Wanted: the spring that opens the handles of a hand rivet gun. With the lever fully open, 37° from shut, it must still give 0.5 N m, because it also returns the mechanism.

Datum is the axis of a 4.85 mm cross pin that holds the spring. With the handles shut:
- The lever's hinge is 28.5 mm ahead and 34 mm above. The underside of its back runs level, 38.5 mm above the pin, and is 13 mm wide between the lever's cheeks.
- The frame's floor is 7.5 mm below the pin. It is free only to 14.5 mm behind it, where stored parts begin.
- Ribs on both sides leave 10.6 mm of width for the coil. Ahead of the pin there are 15 mm.

It stays shut for months in storage, in damp sheds, and must not go slack. 50,000 a year.

I wind a torsion spring from 2.2 mm spring steel wire, with a mean coil diameter of 24 mm and nearly three and a half turns. That makes the coil 10.1 mm wide, which fits between the ribs.

The coil is far larger than the pin. The legs lift it until its lower inside rests against the pin's underside, so it sits without rattling. The big coil also keeps the rate low, about 14 N mm per degree. The coil doesn't sit on the lever's hinge, so its upper leg turns 45° while the lever turns 37°, and 1.15 N m when shut falls to about 0.52 N m when open. There the leg's tip bears 88 mm from the hinge and 81 mm from the coil's axis, which gives the lever 0.56 N m: enough, but with little to spare.

Shut is the hard case. 1.15 N m on 1.05 mm³ is 1100 MPa, which patented drawn wire can hold for long periods once it is stress relieved. The surface is blackened and oiled, as blackening alone won't keep out the damp.

The upper leg is 90 mm long and lies under the lever's back. The lower leg is only 16 mm, so its tip rests on the floor 13.4 mm behind the pin, short of the stored parts.

CAD program (CadQuery, mm):

```python
"""Handle spring, as it lies with the handles shut.
The origin is the coil's middle, 8.475 mm above the cross pin's axis; x runs back, y up and z along the pin.
LEVER_PIN, SPRING_PIN and FRAME_BACK are measured from the whole tool's origin instead."""

import cadquery as cq
from math import asin, atan2, cos, degrees, hypot, radians, sin

LEVER_PIN = cq.Vector(54, 90.5)
SPRING_PIN = cq.Vector(82.5, 56.5)
PLAY = 0.15  # comes off the cross pin, which is hardened and not ground
FRAME_BACK = 45
FLOOR = 4
SHEET = 3
LEVER_BACK = 7.5
SMALL_D = 5
COIL_WIRE, COIL_R, COIL_TURNS, LOWER_LEG, UPPER_LEG = 2.2, 12, 3, 16, 90
COIL_AT = SPRING_PIN + cq.Vector(0, COIL_R - (COIL_WIRE + SMALL_D - PLAY) / 2)  # the handle spring's legs lift its coil against the pin


def reaching(leg, depth):
    """How steeply a leg leaves the coil if its tip lies so far from the coil's middle, on the side that it leaves from."""
    return degrees(asin(depth / hypot(COIL_R, leg)) - atan2(COIL_R, leg))


def along(heading, length):
    """A level vector of this length and heading."""
    return cq.Vector(length * cos(radians(heading)), length * sin(radians(heading)), 0)


def handle_spring_path():
    """Wound anticlockwise about z: the upper tip, the coil's ends and the lower tip.
    The upper leg lies under the lever's back; the lower one ends on the frame's floor, short of the stored parts."""
    heading_in = 180 + reaching(UPPER_LEG, LEVER_PIN.y + LEVER_BACK - SHEET - COIL_WIRE / 2 - COIL_AT.y)
    heading_out = 360 - reaching(LOWER_LEG, COIL_AT.y - FRAME_BACK - FLOOR - COIL_WIRE / 2)
    angle = 360 * COIL_TURNS + heading_out - heading_in
    high = cq.Vector(0, 0, (COIL_WIRE + 0.1) * angle / 720)
    start, end = along(heading_in - 90, COIL_R) - high, along(heading_out - 90, COIL_R) + high
    return [start - along(heading_in, UPPER_LEG), start, end, end + along(heading_out, LOWER_LEG)]


first, start, end, last = handle_spring_path()
coil = cq.Wire.makeHelix(COIL_WIRE + 0.1, end.z - start.z, COIL_R, center=cq.Vector(0, 0, start.z)).rotate(
    cq.Vector(0, 0, 0), cq.Vector(0, 0, 1), degrees(atan2(start.y, start.x))
)
line = cq.Wire.assembleEdges([cq.Edge.makeLine(first, start), *coil.Edges(), cq.Edge.makeLine(end, last)])

result = (
    cq.Workplane(cq.Plane(origin=first, normal=start - first))
    .circle(COIL_WIRE / 2)
    .sweep(line, isFrenet=True, transition="transformed")
)
```
